One of four upright screws that raise a load plate by 50 mm in a driverless truck; 800 a year.

- Datum: lower face of the lower bearing, z = 0, upward positive.
- Two angular-contact bearings, bore 15, fill z = 0 to 22. Their inner rings must be clamped with a 6 mm spacer on each side.
- A chain sprocket, bore 15, hub 20 mm long with a 5 mm keyway, sits at z = 28 to 48.
- The bronze nut is Tr20 x 4, 30 mm long with 2.5 mm end chamfers. Between its hard stops it covers z = 62.5 to 146.5.
- The plate's underside comes down to z = 148. The truck's floor is at z = -59.
- Load: 1.3 kN downward at worst, 2.8 Nm, 150 rpm, short lifts through an 8-hour day.
- Greased, indoors, some dust.

Strength is not the problem: 1.3 kN on the 15 mm neck below the thread is 7 MPa. What matters is that sprocket, spacers and bearings are clamped as one solid stack, and that the nut never runs out of thread.

I turn it from C45, 169 mm long. A 20 mm collar at z = 48 is the upper stop for the stack. Below it a 15 mm journal carries sprocket and bearings, and an M12 thread takes a locknut. The journal ends at z = -2.5, inside the lower spacer, so the nut tightens on the spacer and not on a shoulder.

The trapezoidal thread runs from z = 58 to 145. That leaves 4.5 mm below the nut's lowest place and 3 mm under the plate. At the top stop the nut overhangs by 1.5 mm. With the 2.5 mm chamfers on both pieces, that costs 1.5 mm of the nut's 25 mm of full thread.

A keyway 16 mm long and 3 mm deep drives the screw. Turning and threading are done between chuck and centre.

The model, in CadQuery:

```python
"""Lift screw, upright. Heights here are 99 more than in the brief: the lower face of the lower bearing is at z = 99."""

import math
import cadquery as cq

THREAD_D, LEAD, THREAD_DEPTH, THREAD_TIP, THREAD_CHAMFER = 20, 4, 2.25, 1.4, 2.5  # Tr20 x 4, ISO 2904
JOURNAL_D, SCREW_Z, JOURNAL_Z, COLLAR_Z, COLLAR_H, THREAD_Z, SCREW_TOP = 15, 75, 96.5, 147, 4, 157, 244
KEY_W, KEY_L, KEY_Z, KEY_DEPTH = 5, 16, 137, 3  # DIN 6885 A


def turned(profile):
    """A solid turned about Z from (radius, z) points."""
    return cq.Workplane("XZ").polyline(profile).close().revolve(360, (0, 0, 0), (0, 1, 0))


def thread_turn(root, mouth, z):
    """One turn of a trapezoidal groove, from its root radius out past its mouth."""
    wide = THREAD_TIP / 2 + abs(mouth - root) * math.tan(math.radians(15))
    section = (
        cq.Workplane("XZ")
        .polyline([(root, z - THREAD_TIP / 2), (mouth, z - wide), (mouth, z + wide), (root, z + THREAD_TIP / 2)])
        .close()
        .val()
    )
    helix = cq.Wire.makeHelix(LEAD, LEAD, THREAD_D / 2 - 1, cq.Vector(0, 0, z))
    return cq.Solid.sweep(section, [], helix, True, True)


RELIEF_Z = JOURNAL_Z - 3.5
GROOVE_Z = THREAD_Z - 1.5 * LEAD

turn = thread_turn(THREAD_D / 2 - THREAD_DEPTH, THREAD_D / 2 + 0.3, GROOVE_Z)
worm = turned([
    (0, SCREW_TOP),
    (THREAD_D / 2 - THREAD_CHAMFER, SCREW_TOP),
    (THREAD_D / 2, SCREW_TOP - THREAD_CHAMFER),
    (THREAD_D / 2, THREAD_Z),
    (0, THREAD_Z),
])
for k in range(math.ceil((SCREW_TOP - GROOVE_Z) / LEAD) + 1):
    worm = worm.cut(cq.Workplane(obj=turn.moved(cq.Location(cq.Vector(0, 0, k * LEAD)))), clean=False)

journal_r = (JOURNAL_D - 0.01) / 2
screw = turned([
    (0, THREAD_Z),
    (JOURNAL_D / 2, THREAD_Z),
    (JOURNAL_D / 2, COLLAR_Z + COLLAR_H),
    (THREAD_D / 2, COLLAR_Z + COLLAR_H),
    (THREAD_D / 2, COLLAR_Z),
    (journal_r, COLLAR_Z),
    (journal_r, JOURNAL_Z + 0.5),
    (journal_r - 0.5, JOURNAL_Z),
    (9.5 / 2, JOURNAL_Z),
    (9.5 / 2, RELIEF_Z),
    (12 / 2, RELIEF_Z),
    (12 / 2, SCREW_Z + 1),
    (12 / 2 - 1, SCREW_Z),
    (0, SCREW_Z),
])
keyway = (
    cq.Workplane("YZ", origin=(JOURNAL_D / 2 - KEY_DEPTH, 0, KEY_Z))
    .slot2D(KEY_L, KEY_W, 90)
    .extrude(KEY_W)
)

result = screw.cut(keyway).union(worm, clean=False)
```
